- Holds both ball bearings of a 30,000 rpm pump rotor in line, and lets them float a little so that vibration is damped.
- Datum: lower end of the sleeve z = 0, on the axis.
- Bearings: 35 mm outside, 10 mm wide, at z = 2 to 12 and 81 to 91. The upper one pushes down with 199 N.
- A wave spring, 34.6 mm outside, pushes up with 127 N at z = 17. In an air inrush a stop ring, 25 to 27 mm in diameter, strikes there with up to 4.7 kN. The lower bearing must slide under it.
- A 22 mm tube spins between the bearings.
- Surrounding bore: 46 mm, with end stops 105.3 mm apart. Float wanted: 0.15 mm each way.
- Through the bore's wall come oil, between z = 10 and 85, and nitrogen at z = 93.5, which must reach the upper bearing and stay apart from the oil.
- An M3 screw tip at z = 93.5 is there to stop rotation.
- 400 a year, in vacuum.

Bearing seats that must stay true and not fret call for a hard, ground part. I turn it from stainless 420, harden it to 50 HRC and grind it.

- Outside 45.7 mm and 105 mm long: 0.15 mm of float sideways and at each end before metal meets metal.
- Three grooves, 42 mm at the bottom, take 2.5 mm O-rings squeezed 20% in the 46 mm bore. Those at z = 7 and 88 enclose the oil; those at 88 and 99 enclose the nitrogen.
- A 40 mm nose at each end carries a cushion O-ring, so the sleeve also floats endwise.
- The upper seat is 35.004 mm, close. The lower is 35.02 mm, so that the bearing slides under the spring.
- Two 4 mm cross holes at z = 93.5 lead nitrogen in just above the upper bearing. The screw tip stands free in one of them.
- The lower shoulder takes the 4.7 kN on 82 mm², or 57 MPa.
- Reliefs at both shoulders let the grinding wheel run out.

CAD program (CadQuery, mm):

```python
"""Bearing sleeve."""

import cadquery as cq

EDGE = 0.5
BEARING_R = 17.5
BEARING_W = 10
LOWER_BEARING = 52
UPPER_BEARING = 131
THRUST_T = 3
SPRING_H = 2
SLEEVE_Z, SLEEVE_L, SLEEVE_IN_R, SLEEVE_BORE_R = 50, 105, 12.5, 23
FLOAT = 0.15  # the sleeve's way on its O-rings, sideways and endwise: it stops on metal before a blade or the shaft can rub
DAMPER_R = 21
DAMPERS = (7, 88, 99)
SLEEVE_R, NOSE_R, NOSE_H = SLEEVE_BORE_R - FLOAT, 20, SLEEVE_BORE_R - DAMPER_R - FLOAT  # each nose carries a cushion O-ring
SPRING_SEAT = LOWER_BEARING + BEARING_W + THRUST_T + SPRING_H - SLEEVE_Z
SLEEVE_END = [(NOSE_R, 0), (NOSE_R, NOSE_H), (SLEEVE_R - EDGE, NOSE_H), (SLEEVE_R, NOSE_H + EDGE)]
SLEEVE_OUT = [*SLEEVE_END, *((r, SLEEVE_L - z) for r, z in SLEEVE_END[::-1])]
SLEEVE_IN = [(BEARING_R + EDGE, 0), (BEARING_R + 0.01, 1.5), (BEARING_R + 0.01, SPRING_SEAT), (SLEEVE_IN_R, SPRING_SEAT), (SLEEVE_IN_R, UPPER_BEARING - SLEEVE_Z),
             (BEARING_R + 0.002, UPPER_BEARING - SLEEVE_Z), (BEARING_R + 0.002, SLEEVE_L - 1.5), (BEARING_R + EDGE, SLEEVE_L)]
SLEEVE_GROOVES = [(DAMPER_R, z - 1.6, z + 1.6) for z in DAMPERS]  # r, z0, z1
SLEEVE_RELIEFS = [(BEARING_R + 0.3, SPRING_SEAT - 1.1, SPRING_SEAT), (BEARING_R + 0.3, UPPER_BEARING - SLEEVE_Z, UPPER_BEARING - SLEEVE_Z + 1.1)]
PURGE_Z = SLEEVE_Z + sum(DAMPERS[1:]) / 2
PURGE_D = 4

sleeve = (
    cq.Workplane("XZ")
    .polyline(SLEEVE_OUT + SLEEVE_IN[::-1])
    .close()
    .revolve(360, (0, 0, 0), (0, 1, 0))
)

for r, z0, z1 in SLEEVE_GROOVES:
    sleeve = sleeve.cut(cq.Workplane("XY", origin=(0, 0, z0)).circle(SLEEVE_BORE_R).circle(r).extrude(z1 - z0))

for r, z0, z1 in SLEEVE_RELIEFS:
    sleeve = sleeve.cut(cq.Workplane("XY", origin=(0, 0, z0)).circle(r).extrude(z1 - z0))

# purge gas, over the upper bearing
purge = (
    cq.Workplane("YZ", origin=(0, 0, PURGE_Z - SLEEVE_Z))
    .circle(PURGE_D / 2)
    .extrude(SLEEVE_BORE_R, both=True)
)

result = sleeve.cut(purge)
```
